An encoder has to read how far a drive unit has swivelled. It is driven from a toothed steel disc on the unit; design the small gear on the encoder's shaft.

Heights count from the lower face of the disc's teeth.
- Disc: module 1.5, 120 teeth, 20° pressure angle, toothed from 0 to 10 mm. The shaft axes are 105 mm apart.
- Encoder shaft: 6 mm, hanging from above, with its end at 2 mm and a flat from there up to 15 mm. The encoder's housing begins at 16.5 mm.
- The gear goes in together with the encoder, through a 36.4 mm hole.
- The swivel turns ±90°, slowly. The only torque is the encoder's own friction.
- No regular greasing.
- 200 a year.

The centre distance settles the tooth count: 2 x 105 / 1.5 - 120 = 20 teeth. The encoder then turns six times as far as the unit, ±540° in all. The tip diameter is 33 mm, so the gear passes the 36.4 mm hole with the encoder.

There is hardly any torque, so strength doesn't choose the material. Brass C360 cuts easily and runs dry against steel. The gear is turned from bar, reamed to 6 mm and hobbed.

The teeth are 7 mm wide. With the gear's lower face at 1.5 mm they lie wholly inside the disc's 10 mm, with room for height errors. Above them an 18 mm hub brings the total to 14 mm, 1 mm short of the housing. An M3 set screw in the hub, 10.5 mm above the gear's lower face and so at 12 mm, presses on the shaft's flat, so the reading can't slip.

CAD program (CadQuery, mm):

```python
"""Encoder pinion. z = 0 is its own lower face, 1.5 mm above the lower face of the disc's teeth."""

import math
import cadquery as cq

STEER_MODULE = 1.5
ENCODER_TEETH = 20
BACKLASH = 0.12


def polar(radius, angle):
    return radius * math.cos(math.radians(angle)), radius * math.sin(math.radians(angle))


def involute_wheel(module, teeth):
    """A 20 degree spur gear with a tooth on +x."""
    pitch, pressure = module * teeth / 2, math.radians(20)
    base, root, tip = pitch * math.cos(pressure), pitch - 1.25 * module, pitch + module
    roll = lambda r: math.tan(math.acos(min(base / r, 1))) - math.acos(min(base / r, 1))
    half = lambda r: math.degrees((math.pi * module / 2 - BACKLASH) / (2 * pitch) + roll(pitch) - roll(r))
    spot = lambda r, side, turn: polar(r, 360 * turn / teeth + side * half(r))
    middle = (base + tip) / 2
    outline = cq.Workplane("XY").moveTo(*spot(root, -1, 0))
    for k in range(teeth):
        outline = (
            outline.lineTo(*spot(base, -1, k))
            .threePointArc(spot(middle, -1, k), spot(tip, -1, k))
            .threePointArc(spot(tip, 0, k), spot(tip, 1, k))
            .threePointArc(spot(middle, 1, k), spot(base, 1, k))
            .lineTo(*spot(root, 1, k))
        )
        if k < teeth - 1:
            outline = outline.lineTo(*spot(root, -1, k + 1))
    return outline.close()


hub = cq.Workplane("XY").circle(18 / 2).extrude(14)
bore = cq.Workplane("XY").circle(6 / 2).extrude(14)
cross_hole = cq.Workplane("YZ", origin=(0, 0, 10.5)).circle(3 / 2).extrude(9)

pinion = involute_wheel(STEER_MODULE, ENCODER_TEETH).extrude(7).union(hub).cut(bore).cut(cross_hole)

result = pinion
```
